Under the engine of a hybrid drone hangs a box of electronics, and this lid both closes it and carries it. The box is 172 x 80 mm outside with 4 mm corners and 2 mm walls, and it seals with a 0.6 mm flat gasket. From the box's middle, its four M3 screws come up at (±81, ±35) mm and must find their thread in the lid, so that the box drops off while the lid stays on the engine. The crankcase above has M5 threads at (±16, 9) and (±16, −45), and tubular spacers keep the lid's top 23 mm below it. Box and contents weigh about 0.3 kg and take three times that in a hard landing, plus vibration, rain and spray drift. One per drone, 100 a year.

Two of the crankcase's threads lie outside the box, at y −45, while its edge is at −40. The lid therefore gets a tongue 50 mm wide that reaches to y −53. The screw heads there clear the box's wall by 0.75 mm. The other two screws pass inside the gasket, and their heads close the holes.

The hanging load is only about 9 N, so thread and flatness settle the thickness. In 3 mm an M3 screw finds six turns. But the plate is too slack to press a solid gasket between screws 162 mm apart. Solid silicone on a 2 mm wall pushes back with at least 0.7 N/mm when it is pressed by 0.1 mm, and that would bow the plate by about 1 mm. So on the 0.6 mm gasket the lid lifts off midway along the long sides, and lets in rain and spray.

The gasket's designer is therefore asked for soft closed-cell silicone foam, 1.5 mm thick. The box's designer is asked for a boss 5 mm across and 1 mm high round each screw, which stops the lid when the foam is pressed to 1 mm. Such foam pushes back with about 0.2 N/mm, which bows the plate by at most 0.3 mm of the 0.5 mm that the foam is pressed, so it stays pressed all round. The box's walls are to end 0.5 mm lower to make room for it, so the box hangs no lower and its 40 mm screws keep their six turns. The lid stays flat, for the bosses and the foam to bear on.

It is a flat piece, so it is cut by laser from 5052 sheet, which resists corrosion well. The M3 holes are then drilled and tapped in a jig, and the plate is anodised. Its outline matches the box, so the gasket is covered to the edge.

The part in build123d (millimetres):

```python
"""Engine box lid."""

import math
from build123d import *

MOUNT_SCREWS = [(x, y) for x in (-16, 16) for y in (-27, 27)]
BOX = (172, 80, 40)
BOX_Y = 18
BOX_LID_T = 3
BOX_SCREWS = [(x, y) for x in (-81, 81) for y in (-35, 35)]
CLEAR = {3: 3.4, 4: 4.5, 5: 5.5, 6: 6.6, 8: 8.5}
Z = Vector(0, 0, 1)
CUT = Mode.SUBTRACT


def at_z(points, z):
    return [(x, y, z) for x, y in points]


def moved(points, dx, dy):
    return [(x + dx, y + dy) for x, y in points]


def bent(points, radii, closed=False):
    """A wire through points, with its corners rounded."""
    points, ends, arcs = [Vector(p) for p in points], [], []
    for k, (p, r) in enumerate(zip(points, radii)):
        if not r:
            ends.append((p, p))
            continue
        u, v = (points[k - 1] - p).normalized(), (points[(k + 1) % len(points)] - p).normalized()
        half = math.acos(u.dot(v)) / 2
        ends.append((p + u * (r / math.tan(half)), p + v * (r / math.tan(half))))
        arcs.append(Edge.make_three_point_arc(ends[-1][0], p + (u + v).normalized() * (r / math.sin(half) - r), ends[-1][1]))
    lines = [Edge.make_line(a[1], b[0]) for a, b in zip(ends, ends[1:] + ends[:1] * closed) if (a[1] - b[0]).length > 1e-5]
    return Wire.combine(lines + arcs)[0]


def outline(points):
    """A face from corners (x, y) or (x, y, radius)."""
    return Face(bent([p[:2] for p in points], [p[2] if len(p) > 2 else 0 for p in points], closed=True))


def prism(shape, a, b, plane=Plane.XY, mode=Mode.ADD):
    """Extrudes corners or a sketch from a to b along the plane's normal."""
    extrude(plane.offset(a) * (outline(shape) if isinstance(shape, list) else shape), b - a, dir=plane.z_dir, mode=mode)


def rectangle(x0, x1, y0, y1, r=0):
    return [(x0, y0, r), (x1, y0, r), (x1, y1, r), (x0, y1, r)]


def block(x0, x1, y0, y1, z0, z1, r=0, plane=Plane.XY, mode=Mode.ADD):
    prism(rectangle(x0, x1, y0, y1, r), z0, z1, plane, mode)


def rods(points, along, d, length, mode=Mode.ADD):
    with Locations(*[Plane(p, z_dir=along) for p in points]):
        Cylinder(d / 2, length, align=(Align.CENTER, Align.CENTER, Align.MIN), mode=mode)


def holes(points, along, d, depth):
    rods(points, along, d, depth, CUT)


a, b = BOX[0] / 2, BOX[1] / 2
with BuildPart() as p:
    block(-a, a, -b, b, 0, BOX_LID_T, 4)
    block(-25, 25, MOUNT_SCREWS[0][1] - BOX_Y - 8, 0, 0, BOX_LID_T, 6)
    holes(at_z(BOX_SCREWS, 0), Z, 3, BOX_LID_T)
    holes(at_z(moved(MOUNT_SCREWS, 0, -BOX_Y), 0), Z, CLEAR[5], BOX_LID_T)

result = p.part
```
